- Turns the stroke of two opposed racks into the swing of a small rotary table. Heights are from its foot.
- Racks: module 0.5, 20 degrees, reference lines 4.15 either side of the axis, centred 6.5 up. A stroke of 13.3 must give 190 degrees.
- Foot bearing: 6 bore, 2.5 wide, from height 0; the foot must be free to slide in it.
- Sleeve: 12.5 bore, slipped over the top end. Its lip, 11 inside, rests at height 19.1 and is drawn upward by this part.
- Table above: four M2.5 screws at radius 4.1, reaching down to 14.5, and a 2 x 5 pin at radius 4.3 for torque and timing, which may rise to 22.3.
- Landing load: 225 N on one tooth, 0.9 N m in all.
- Clearance in mesh must absorb 0.05 of bore position error.
- Annual need: 3,000.

A stroke of 13.3 for 190 degrees (3.32 rad) means a 4 mm pitch radius: 16 teeth of module 0.5. The reference lines at 4.15 call for a profile shift of 0.3. Backlash of 0.08 covers the bores' error and the hardening.

The 225 N tooth load asks for hard flanks over a tough core, so I use 16MnCr5: turned, drilled, hobbed, case-hardened, then ground on its fits. The tips are cut back by 0.05 to stay 0.24 thick, with some soft core under the case.

The head must be 12.49 across to fit the sleeve, and a hob would hit it. A 5.4 neck, 7.2 long, and a bevel under the head give run-out for a hob of up to 25. With the 3.8 bore through it, the neck sees about 39 MPa of shear at 0.9 N m.

The head is 2.6 thick and tapped right through. The pin stands over a tooth, so it shows where the teeth are once they are out of sight.

CAD program (FreeCAD, mm):

```python
"""Pinion."""

import math

import FreeCAD as App
import Part
from FreeCAD import Vector

DRILL_POINT = 140
EDGE = 0.2  # broken edges and countersinks
LEAD_IN = 0.3  # chamfer on shaft ends and seats
MODULE = 0.5
TEETH = 16
PRESSURE_ANGLE = 20
SHIFT = 0.3
BACKLASH = 0.08  # covers the hardening and 0.05 of error in a bore's place; at each stop the air takes it up
TIP_CUT = 0.05  # leaves the tips 0.24 thick, with a soft core under their case
PITCH_R = MODULE * TEETH / 2
TIP_R = PITCH_R + MODULE * (1 + SHIFT) - TIP_CUT
ROOT_R = PITCH_R - MODULE * (1.25 - SHIFT)
RACK_PITCH = math.pi * MODULE
MAIN_B = 4
FOOT_D, FOOT_B = 6, 2.5
MAIN_Z, FOOT_Z = 16.5, 2.7
MAIN_TOP = MAIN_Z + 2 * MAIN_B  # the pair may be 0.1 narrower
FOOT_JOURNAL_D, FOOT_FLOAT = FOOT_D - 0.01, 0.2  # g6: the pinion's foot floats in the inner ring
TABLE_SCREWS, TABLE_SCREW_R = 4, 4.1
SPIGOT_L, SPIGOT_GAP = 1.4, 0.4  # it stops short of the sleeve, so that the screws preload the bearings
CAP_THREAD = 2.5
PIN_D = 2
PIN_R = 4.3
PIN_ANGLE = 135
PIN_SUNK = 2
PIN_DRILL_D = 1.8
FLANGE_T = 1.5
LIP_T = 0.9
SLEEVE_BORE_D = 12.5
SLEEVE_Z = MAIN_Z - FLANGE_T
SLEEVE_L = MAIN_TOP - SPIGOT_L - SPIGOT_GAP - SLEEVE_Z
UNDERCUT_W, UNDERCUT_DEPTH = 0.5, 0.1  # run-out for the wheel at each ground journal
PINION_L = SLEEVE_Z + SLEEVE_L - LIP_T - FOOT_Z
PINION_BORE_D, COLLAR_D = 3.8, 6.9
TEETH_FROM, TEETH_TO = 3.3, 9.3
NECK_D, NECK_FILLET = 5.4, 0.5  # the neck is the run-out for a hob of up to 25
HEAD_D, HEAD_T, HEAD_BEVEL = SLEEVE_BORE_D - 0.01, 2.6, 0.6  # g5 in the sleeve, and tapped right through
NECK_TOP = PINION_L - HEAD_T
FOOT_L = FOOT_B + FOOT_FLOAT


def polar(radius, degrees, z=0):
    return Vector(radius * math.cos(math.radians(degrees)), radius * math.sin(math.radians(degrees)), z)


def half_section(*points):
    """The edges of an open line through (radius, z) points."""
    return Part.makePolygon([Vector(r, 0, z) for r, z in points]).Edges


def turn(edges):
    """The solid that a closed half section sweeps about z."""
    return Part.Face(Part.Wire(edges)).revolve(Vector(0, 0, 0), Vector(0, 0, 1), 360)


def point_length(d, angle=DRILL_POINT):
    return 0 if angle == 180 else d / 2 / math.tan(math.radians(angle / 2))


def stepped_hole(d, depth, drill_d, drill_depth, angle=DRILL_POINT, sink=EDGE):
    """A countersunk hole down from z = 0, tapped or reamed to d, with its drilling below."""
    return turn(half_section((0, 0), (d / 2 + sink, 0), (d / 2, -sink), (d / 2, -depth), (drill_d / 2, -depth),
                             (drill_d / 2, -drill_depth), (0, -drill_depth - point_length(drill_d, angle)), (0, 0)))


def pinion_teeth():
    pressure = math.radians(PRESSURE_ANGLE)
    base_r = PITCH_R * math.cos(pressure)
    thickness = RACK_PITCH / 2 + 2 * SHIFT * MODULE * math.tan(pressure) - BACKLASH

    def half_angle(radius):
        roll = math.acos(min(base_r / radius, 1))
        return math.degrees(thickness / 2 / PITCH_R + math.tan(pressure) - pressure - math.tan(roll) + roll)

    def flank(points):
        curve = Part.BSplineCurve()
        curve.interpolate(points)
        return curve.toShape()

    radii = [base_r + (TIP_R - base_r) * k / 4 for k in range(5)]
    root_angle = half_angle(base_r)
    pitch_angle = 360 / TEETH
    edges = []
    for k in range(TEETH):
        middle = k * pitch_angle
        rising = [polar(r, middle - half_angle(r), TEETH_FROM) for r in radii]
        falling = [polar(r, middle + half_angle(r), TEETH_FROM) for r in reversed(radii)]
        root_start = polar(ROOT_R, middle - root_angle, TEETH_FROM)
        root_end = polar(ROOT_R, middle + root_angle, TEETH_FROM)
        gap_middle = polar(ROOT_R, middle + pitch_angle / 2, TEETH_FROM)
        next_start = polar(ROOT_R, middle + pitch_angle - root_angle, TEETH_FROM)
        edges += [
            Part.LineSegment(root_start, rising[0]).toShape(),
            flank(rising),
            Part.Arc(rising[-1], polar(TIP_R, middle, TEETH_FROM), falling[0]).toShape(),
            flank(falling),
            Part.LineSegment(falling[-1], root_end).toShape(),
            Part.Arc(root_end, gap_middle, next_start).toShape(),
        ]
    return Part.Face(Part.Wire(edges)).extrude(Vector(0, 0, TEETH_TO - TEETH_FROM))


foot_r, neck_r, head_r = FOOT_JOURNAL_D / 2, NECK_D / 2, HEAD_D / 2
undercut_r = foot_r - UNDERCUT_DEPTH
fillet_r = neck_r + NECK_FILLET
fillet_mid = NECK_FILLET * (1 - math.sqrt(0.5))

section = half_section((0, 0), (foot_r - LEAD_IN, 0), (foot_r, LEAD_IN), (foot_r, FOOT_L - UNDERCUT_W),
                       (undercut_r, FOOT_L - UNDERCUT_W), (undercut_r, FOOT_L), (COLLAR_D / 2, FOOT_L),
                       (COLLAR_D / 2, TEETH_TO), (fillet_r, TEETH_TO))
section.append(Part.Arc(Vector(fillet_r, 0, TEETH_TO),
                        Vector(neck_r + fillet_mid, 0, TEETH_TO + fillet_mid),
                        Vector(neck_r, 0, TEETH_TO + NECK_FILLET)).toShape())
section += half_section((neck_r, TEETH_TO + NECK_FILLET), (neck_r, NECK_TOP - NECK_FILLET))
section.append(Part.Arc(Vector(neck_r, 0, NECK_TOP - NECK_FILLET),
                        Vector(neck_r + fillet_mid, 0, NECK_TOP - fillet_mid),
                        Vector(fillet_r, 0, NECK_TOP)).toShape())
section += half_section((fillet_r, NECK_TOP), (head_r - HEAD_BEVEL, NECK_TOP), (head_r, NECK_TOP + HEAD_BEVEL),
                        (head_r, PINION_L - LEAD_IN), (head_r - LEAD_IN, PINION_L), (0, PINION_L), (0, 0))

pinion = turn(section).fuse(pinion_teeth()).removeSplitter()
pinion = pinion.cut(turn(half_section((TIP_R - LEAD_IN, TEETH_FROM), (TIP_R + LEAD_IN, TEETH_FROM),
                                      (TIP_R + LEAD_IN, TEETH_FROM + 2 * LEAD_IN),
                                      (TIP_R - LEAD_IN, TEETH_FROM))))  # the teeth slide into mesh by this end

through = HEAD_T + NECK_FILLET
pinion = pinion.cut(Part.makeCylinder(PINION_BORE_D / 2, PINION_L))
screw_hole = turn(half_section((0, 0), (CAP_THREAD / 2 + EDGE / 2, 0), (CAP_THREAD / 2, -EDGE / 2),
                               (CAP_THREAD / 2, -through), (0, -through), (0, 0)))
for k in range(TABLE_SCREWS):
    pinion = pinion.cut(screw_hole.translated(polar(TABLE_SCREW_R, k * 360 / TABLE_SCREWS, PINION_L)))
pin_hole = stepped_hole(PIN_D, PIN_SUNK, PIN_DRILL_D, through)
pinion = pinion.cut(pin_hole.translated(polar(PIN_R, PIN_ANGLE, PINION_L)))

result = pinion.removeSplitter()
Part.show(result)
```
